A laser scanner on the robot's axis looks out all round through a gap between two plates. Something has to keep those plates 23 mm apart without blinding it.

Four supports do this, on a 224 × 152 mm rectangle centred on the scanner, so each stands 135 mm from it. Through each runs an M8 bolt that clamps the plates, which have 9 mm holes. One support sees up to 400 N down from the laden structure above, besides the bolt's clamping.

Each may hide no more than 8 degrees of the view, and must not throw glare back at the laser. Dry indoor use; 2,000 a year.

The support has to be narrow, stiff and dull. A plain sleeve around the bolt is the narrowest form, since the bolt blocks 8 mm anyway.

I take 14 mm outside diameter. Seen from 135 mm it hides 2 × asin(7/135) = 5.9 degrees, inside the 8 allowed. The bore is 8.5 mm, so the bolt itself keeps the sleeve centred over the 9 mm holes. That leaves a 2.75 mm wall and 97 mm² of section, where 400 N makes 4 MPa.

Free-cutting steel takes the bolt's clamping without creeping, as a plastic sleeve would. It is drilled and parted from bar to 23 mm. The surface is blackened rather than zinc-plated, because bright zinc would reflect the laser.

CAD program (OpenSCAD, mm):

```openscad
// Slit spacer.

$fn = 96;

SPACER_D = 14;
SUPPORT_Z = 182;
SUPPORT_T = 2;
DECK_Z = 207;

SPACER_BORE = 8.5;
SPACER_LENGTH = DECK_Z - SUPPORT_Z - SUPPORT_T;

eps = 0.01;

module sleeve(d, bore, length) {
    difference() {
        cylinder(d = d, h = length);
        translate([0, 0, -eps])
            cylinder(d = bore, h = length + 2 * eps);
    }
}

sleeve(SPACER_D, SPACER_BORE, SPACER_LENGTH);
```
